Design the tread for the driven wheels of a factory vehicle that weighs 730 kg laden. The steel rim is 170 mm in diameter and 45 mm wide. It has two grooves round it, each 4 mm wide and 1.5 mm deep, starting 8 mm from either edge. The wheel's axle stands 100 mm above the floor, and the wheel arch leaves a radius of 112 mm about it. On an uneven floor the wheel rises up to 7 mm into the arch.

One wheel bears up to 2 kN, drives with 100 Nm at peak and runs at 2 m/s. It also turns on the spot under load, which scrubs the tread sideways. The concrete is smeared with cutting oil and coolant and has steps of 5 mm at its joints. Grip matters more than softness. Quantity: 400 a year.

Cutting oil settles the material: natural rubber swells in it, NBR hardly does. A hard grade, 90 Shore A, keeps the tread from squashing and rolling heavily under 2 kN.

The tyre is vulcanised straight onto the rim, so there is no fit to work loose. Peak torque pulls on the bond with 100 / 0.085 = 1,180 N. Over 24,000 mm² of rim that is only 0.05 MPa. Rubber also fills the rim's two grooves, and these keys take the sideways scrub when the wheel turns on the spot.

The outside is 200 mm, to suit the axle's height, which leaves 15 mm of rubber and 12 mm of air in the arch, or 12 - 7 = 5 mm when the wheel is fully raised. The tread is as wide as the rim. Its edges are rounded by 5 mm, so that they don't tear at floor joints, and 35 mm of flat tread remains.

CAD program (build123d, mm):

```python
"""Tyre."""

from build123d import *

WHEEL_D = 200
WHEEL_W = 45
HUB_D = 170
TYRE_KEYS, TYRE_KEY = (8, 33), (4, 1.5)  # grooves that key the tyre to the rim: where they start; wide, deep


def span(x0, x1, y0, y1, r=0):
    """A rectangle between two pairs of limits."""
    with BuildSketch() as sketch:
        with Locations(((x0 + x1) / 2, (y0 + y1) / 2)):
            RectangleRounded(abs(x1 - x0), abs(y1 - y0), r) if r else Rectangle(abs(x1 - x0), abs(y1 - y0))
    return sketch.sketch


def outline(points, r=0):
    """A polygon with rounded corners; a third number in a point is that corner's own radius."""
    corners = [p[:2] for p in points]
    turning = sum(a[0] * b[1] - a[1] * b[0] for a, b in zip(corners, corners[1:] + corners[:1]))
    with BuildSketch() as sketch:
        Polygon(*(corners if turning > 0 else corners[::-1]), align=None)
        for p in points:
            if radius := (p[2] if len(p) > 2 else r):
                fillet(sketch.vertices().sort_by_distance((p[0], p[1], 0))[0], radius)
    return sketch.sketch


def turned(profile):
    """A half section (r, z), to revolve about z."""
    return Plane.XZ * outline(profile)


with BuildPart() as part:
    revolve(turned([(HUB_D / 2, 0), (WHEEL_D / 2, 0, 5), (WHEEL_D / 2, WHEEL_W, 5), (HUB_D / 2, WHEEL_W)]), Axis.Z)
    for z in TYRE_KEYS:
        revolve(Plane.XZ * span(HUB_D / 2 - TYRE_KEY[1], HUB_D / 2, z, z + TYRE_KEY[0]), Axis.Z)

result = part.part
```
